A tubular cylinder rod needs a threaded end, to which a disc with the leg's upper joint is screwed.

- Rod: Ø24.94 outside; bore Ø17.5, 22 deep; a 5 mm cross hole 10 below its top face; two flats 22 across, parallel to that hole, on the top 10 mm. The joint is permanent.
- Disc: M16 × 1.5, 17 mm of thread, locked by a jam nut 8 thick below it. Nothing may stand out above the disc's thread.
- The end must stay within the rod's outside, since the rod's cap is fitted over it.
- It must be possible to hold it with a spanner against the jam nut, with 3 mm between rod and nut; the spanner may take the rod's flats too.
- Peak force 8.4 kN, push and pull; twist 7.6 N m.
- Indoors. 600 a year.

This is a round part with a thread, so it is turned from C45, with the flats milled and the pin hole drilled and reamed. Zinc covers what stays exposed.

A 20 mm plug, Ø17.46, is bonded into the rod. Push goes through the collar's face. Its chamfer and the pin hole leave about 1,000 mm² of bond, on which pull at peak puts 8,400 / 1,000 = 8.4 MPa. A 5 mm cross pin, pressed into a 4.98 hole, backs it up and stops the twist: 7.6 N m over 17.5 mm is 435 N on each side of the pin.

The collar is 3 thick and 24.9 across, just inside the rod's outside, with flats 22 across in line with the rod's, so that an ordinary spanner grips both, over 13 mm. The stud is 25 long, 8 for the nut and 17 for the disc, so it ends flush. Its relief falls inside the jam nut and leaves Ø13.8, which sees 8,400 / 150 = 56 MPa.

CAD program (OpenSCAD, mm):

```openscad
// Rod end.

$fn = 96;
eps = 0.01;

ROD_D = 24.94;
RELIEF_L = 3;
RELIEF_D = 2.2;
PLUG_D = 17.5;
PLUG_L = 20;
COLLAR_H = 3;
STUD_D = 16;
STUD_L = 25;
PIN_D = 5;
PIN_AT = 10;
ROD_FLATS = 22;
PIN_PRESS = PIN_D - 0.02;
PLUG_FIT = PLUG_D - 0.04;
COLLAR_D = ROD_D - 0.04;

// A half section, (diameter, height) points, to revolve about Z.
module half_section(points) {
    polygon([for (p = points) [p[0] / 2, p[1]]]);
}

// What is cut from a round part along Z to leave two flats that face +y and -y.
module spanner_flats(flats, z, height) {
    for (side = [-1, 1])
        translate([0, side * flats, z + height / 2])
            cube([flats, flats, height + 2 * eps], center = true);
}

root = STUD_D - RELIEF_D;
top = COLLAR_H + STUD_L;

difference() {
    rotate_extrude()
        half_section([
            [0, -PLUG_L],
            [PLUG_FIT - 2, -PLUG_L],
            [PLUG_FIT, 1 - PLUG_L],
            [PLUG_FIT, 0],
            [COLLAR_D, 0],
            [COLLAR_D, COLLAR_H - 1],
            [COLLAR_D - 2, COLLAR_H],
            [root, COLLAR_H],
            [root, COLLAR_H + RELIEF_L],
            [STUD_D, COLLAR_H + RELIEF_L],
            [STUD_D, top - 1],
            [STUD_D - 2, top],
            [0, top]
        ]);

    translate([0, 0, -PIN_AT])
        rotate([90, 0, 90])
            cylinder(d = PIN_PRESS, h = 2 * ROD_D, center = true);

    spanner_flats(ROD_FLATS, 0, COLLAR_H);
}
```
